A wheeled robot's drive wheel hangs on a swinging arm, pressed down by a coil spring. This part seats the spring's lower end on the arm. Heights are from the arm's flat top face, at mid travel.
- Arm: 28 mm wide, with an M4 thread 12 mm deep on the spring's axis.
- Spring: 28 mm outside, 2.5 mm wire. Its upper seat is at 71 mm, and it must be 68 mm long there.
- The arm tilts 5.7 degrees each way and moves the seat about 15 mm up and down.
- A rubber buffer hangs on the same axis inside the spring, its 12.6 mm tip at 26.5 mm. It must meet this part at full upward swing.
- Loads: up to 110 N from the spring and 110 N from the buffer.
- Indoor floor dust, no lubrication.
- 400 a year.

The spring's end shifts a little on its seat at every bump, without grease, so I choose acetal, turned from bar. It slides dry and keeps the steel wire off the arm.

A 3 mm flange sets the spring's 68 mm length. It is 30 mm across, 1 mm past the wire all round. A 20 mm spigot stands in the spring's 23 mm bore; the 1.5 mm of room lets the spring lean with the arm, and a chamfer leads it on.

The spigot's top is also the stop face. At 11 mm high it leaves 15.5 mm to the buffer, which the arm's travel and tilt use up at 5.7 degrees.

One M4 cap screw holds the seat. Its head lies in an 8 mm counterbore 5 mm deep, 1 mm below the top, so the buffer never strikes steel. The buffer bears on the ring around it: 110 N on 74 mm² is 1.5 MPa.

CAD program (build123d, mm):

```python
"""Spring seat."""

from build123d import *

CLEAR = {3: 3.4, 4: 4.5, 5: 5.5, 6: 6.6, 8: 9}  # ISO 273 medium
SEAT_D = 30
SEAT_T = 3
SEAT_H = 11
GUIDE_D = 20
CENTRE = ((0, 0),)


def boss(d, start, end, at=CENTRE, on=Plane.XY, mode=Mode.ADD):
    with BuildSketch(on.offset(start)) as circles:
        with Locations(*at):
            Circle(d / 2)
    extrude(circles.sketch, end - start, dir=on.z_dir, mode=mode)


def bore(d, start, end, at=CENTRE, on=Plane.XY):
    boss(d, start, end, at, on, Mode.SUBTRACT)


def turned(*corners):
    """A body of revolution about z from (radius, z) corners."""
    with BuildSketch(Plane.XZ) as section:
        Polygon(*corners, align=None)
    revolve(section.sketch, Axis.Z)


def spigot_profile(length):
    """(radius, z) from the tip of a spring's spigot down to its flange."""
    return [(GUIDE_D / 2 - 1.5, length), (GUIDE_D / 2, length - 1.5), (GUIDE_D / 2, SEAT_T), (SEAT_D / 2, SEAT_T), (SEAT_D / 2, 0)]


with BuildPart() as seat:
    turned((0, SEAT_H), *spigot_profile(SEAT_H), (0, 0))
    bore(CLEAR[4], 0, SEAT_H)
    bore(8, SEAT_H - 5, SEAT_H)

result = seat.part
```
